- Sits on a hollow shaft in a robot's wrist, between the inner rings of two 6804 ball bearings (20 × 32 × 7 mm), and turns with them at up to 5,000 rpm.
- The shaft is ground to 20.01 mm.
- The outer rings bear on both sides of a housing shoulder 9 mm long, with a bore of 29 mm.
- The inner rings are 23.8 mm across on the outside; beyond that come the seals, which must not be touched.
- The second bearing is pressed on against this part with up to 1.1 kN. None of that may pass through the balls.
- Surroundings: gear grease.
- Quantity: 400 a year.

Pressing the second bearing home must load only the inner rings. The spacer is therefore as long as the housing's shoulder, 9 mm, held within 0.04 mm. If it were shorter, the inner rings would sit closer together than the outer ones and squeeze the balls.

The bore is 20.1 mm, which slides over the ground shaft without a press. The outside is 23 mm, inside the inner rings' 23.8 mm, so it stays off the seals and 3 mm clear of the housing all round.

With 0.3 mm edge breaks, each end face still has 58 mm²; 1,100 N on it makes 19 MPa. Plain C45 carries that without hardening. The ring is turned, faced to length and blackened.

The model, in FreeCAD:

```python
"""Shaft spacer."""

import FreeCAD as App
import Part
from FreeCAD import Vector

FORK_COVER_Y = 52
WRIST_HALF = 35
BEVEL_HUB_END = 28.5
SHIM = 0.5
BEARING_6804 = (20, 32, 7)


def stepped(steps, breaks):
    """A turned profile (radius, z) from steps (diameter, from z, to z). Its outside corners are broken; give a bore's break negative."""
    out = []
    for k, (d, z0, z1) in enumerate(steps):
        r = d / 2
        proud = [not 0 <= j < len(steps) or (d - steps[j][0]) * breaks > 0 for j in (k - 1, k + 1)]
        out += [(r - breaks, z0), (r, z0 + abs(breaks))] if proud[0] and d else [(r, z0)]
        out += [(r, z1 - abs(breaks)), (r - breaks, z1)] if proud[1] and d else [(r, z1)]
    return out


def turn(profile):
    """Revolves a closed list of (radius, z) about z."""
    points = [Vector(r, 0, z) for r, z in profile]
    face = Part.Face(Part.makePolygon(points + points[:1]))
    return face.revolve(Vector(0, 0, 0), Vector(0, 0, 1), 360)


TRUNNION_LENGTH, TRUNNION_SPIGOT = FORK_COVER_Y - WRIST_HALF, WRIST_HALF - BEVEL_HUB_END - SHIM


def trunnion_bore():
    """A sliding seat for a 6804 bearing at each end, and a shoulder for their outer rings."""
    (_, outer, width), start, end = BEARING_6804, -TRUNNION_SPIGOT, TRUNNION_LENGTH
    return [(outer, start, start + width), (outer - 3, start + width, end - width), (outer, end - width, end)]


SPACER_ENDS, SPACER_PLAY = trunnion_bore()[1][1:], 0.1
outside = [(BEARING_6804[0] + 3, *SPACER_ENDS)]
bore = [(BEARING_6804[0] + SPACER_PLAY, *SPACER_ENDS)]
breaks = 0.3

result = turn(stepped(outside, breaks) + stepped(bore, -breaks)[::-1])
Part.show(result)
```
